When power fails, a 5 mm hardened pin rises beside a robot's motor shaft and must catch a toothed wheel on that shaft, which may be turning at 3,800 rpm. The pin stands 22.5 mm from the axis and ends 2 mm above the wheel's lower face; the shaft is 31.97 mm across there, with a shoulder 35 mm across below, and a disc spring 39 mm across presses on top with 1,000 N, so that the wheel slips at about 4.2 N m and softens the blow. The pin may need up to a quarter turn of the shaft to find a tooth. We build 3,000 of these joints a year, with one wheel in each.

Everything happens in one plane, so the wheel is a flat star, 2 mm thick, cut by laser from C45 and hardened against the pin's blows. The pin overlaps its full thickness.

Four teeth meet the quarter-turn limit. At 3,800 rpm one passes the pin every 4 ms.

The teeth reach a 50 mm circle, level with the pin's outer edge. Between them the body is 39.2 mm across, which clears the pin by 0.4 mm and still gives the spring its full seat.

At the slip torque a tooth takes 4.2 / 0.0225 = 187 N. Where it leaves the body it is 5.9 mm wide, so bending is 187 × 2.9 / (2 × 5.9² / 6) = 47 MPa. That leaves room for shock.

The 32.2 mm bore turns freely on the shaft; only the shoulder and the spring hold it by friction. The corners are rounded to 0.8 mm.

The model, in build123d:

```python
"""Large ratchet."""

from types import SimpleNamespace as Sizes
from build123d import *

LARGE = Sizes(
    name="Large", frame=25, rated=67, peak=157, motor_nm=1.5, amps=12, slip_nm=2.1,
    cross=80, port=66, length=158, rim_r=59, top_r=62, skirt=9, wiper_r=57.2, wiper_top=12,
    seat=(87, 144), brim=(102, 147),  # the gasket's lower and upper face, at the back and at the port
    blend=(8, 4, 9),  # how far the port's blend runs out below, above and on the flanks
    cap_wall=2.5, cap_edge=7, cap_dish_r=48, pillar_r=52, pillars=(45, 135, 225, 315), pillar=65,
    standoff_r=46.5, standoffs=(38, 142, 218, 322), plate_screws=(60, 120, 210, 330), shim=(60, 75),
    resilient=Sizes(bore=64, t=0.6, free=1.3, fitted=0.9, newtons=80), bearing_spring=Sizes(t=0.5, free=1.35, newtons=200),
    ratchet_spring=Sizes(t=0.8, free=1.85, fitted=1.1, newtons=1000),
    screw=4, bolt_r=51, pilot_r=42, port_screw=12, output_r=38.5, output_bolts=16, output_screw=35, housing_screw=45,
    bolts=(0, 30, 60, 120, 150, 180, 210, 240, 300, 330),
    spline=(9, 19), spline_r=42.5, flex_r=30.7, race_r=44, gear_r=55, flex_brim=(43.5, 46), brim_r=41.5,
    shaft_r=17.5, shaft_bore_r=14.5, shaft_top=67, bearing_r=23.5, bearings=(1.7, 39), bearing="6807", seal_r=21,
    ring_seals=(34, 45), floor=50, stator_r=45, gap_r=28, stack=(58, 74), winding=6, sleeve_r=20, sleeve_foot=53,
    deck=87.5, wall_r=57.5, pocket_y=50, neck_r=17.5, hub_r=16, hub_bore_r=13, clip=(30.3, 1.5),
    disc_r=37, guide_r=22.5, ring_r=(18.3, 26.7, 30), lever=1.5, arm_x=27.5, pivot_y=-44, bridge=20, solenoid_x=42,
    tube_r=11, tube_bore_r=9.5, magnet_r=28, pole_pairs=64, reader_r=24.25, board_r=56, bay_y=22, motor_pins=(4, 2, 1), mount_r=27,
    grams=Sizes(spline=180, inner=430, outer=560, flex=110, wave=290, stator=560, rotor=150, bearing_spring=1.6, resilient=5.4, lining=2.2, shim=3.7))
RATCHET_Z, RATCHET_TEETH = (8.6, 10.6), 4
CATCH = Sizes(d=5, length=8, grip=0.03, edge=0.15)  # it clears the ratchet by 1 and catches by 2


def ratchet_root_r(s):
    return s.guide_r - CATCH.d / 2 - 0.4


def ratchet_outline(s):
    root_r, tip_r = ratchet_root_r(s), s.guide_r + CATCH.d / 2
    with BuildSketch() as outline:
        Circle(root_r)
        with PolarLocations(0, RATCHET_TEETH, 180 / RATCHET_TEETH):
            Polygon((root_r - 2, -3.5), (tip_r, -1.5), (tip_r, 1.5), (root_r - 2, 3.5), align=None)
        fillet([v for v in outline.vertices() if abs(v.Y) > 1], 0.8)
        Circle(s.hub_r + 0.1, mode=Mode.SUBTRACT)
    return outline.sketch


s = LARGE

with BuildPart() as ratchet:
    extrude(ratchet_outline(s), RATCHET_Z[1] - RATCHET_Z[0])

result = ratchet.part
```
